Short uprights are needed for a low guard rail behind a machine, where people push trolleys. The rail is a 40 mm square tube. Its underside is 145 mm above a sheet-metal ledge. On that ledge lies a foot plate, 50 mm across the rail, 90 mm along it and 5 mm thick, with bolts 33 mm to each side of the post's centre. A socket must fit over their 10 mm hexagon heads.

Somebody leaning or a trolley nudging may push the rail sideways with 1 kN right above one post. Post, rail and foot are joined for good before painting. The yearly need is 120.

Between foot plate and rail there are 145 - 5 = 140 mm, so that is the length. Both ends are sawn square and welded all round.

A 40 x 40 mm tube matches the rail, which makes the joint flush and easy to weld. It also ends 13 mm short of the bolts' centres, which leaves room for a thin-walled socket.

The push acts at the rail's middle, 160 mm above the foot plate: 1 kN x 160 mm = 160 N m. With a 2 mm wall the section modulus is 3,470 mm³, and the stress is 46 MPa in S235.

The post has no holes. Foot plate and rail close its ends, and the whole guard is powder-coated after welding.

CAD program (build123d, mm):

```python
"""Fence post. It stands along z with its middle at z = 0, so the foot plate's top is at z = -70. Sizes that end in _Z are heights above the floor; the ledge is at 425."""

from build123d import *

LIGHT_WALL = 2
TRACK_TOP_Z = 425
FENCE = 40
FENCE_Z = 610
FENCE_FOOT = (50, 90, 5)


def hollow(plane, width, height, wall):
    """EN 10219 hollow section."""
    with BuildSketch(plane) as section:
        RectangleRounded(width, height, 2 * wall)
        RectangleRounded(width - 2 * wall, height - 2 * wall, wall, mode=Mode.SUBTRACT)
    return section.sketch


plane = Plane.XY
width = FENCE
height = FENCE
wall = LIGHT_WALL
length = FENCE_Z - FENCE - TRACK_TOP_Z - FENCE_FOOT[2]

with BuildPart() as tube:
    extrude(hollow(plane, width, height, wall), amount=length / 2, both=True)

result = tube.part
```
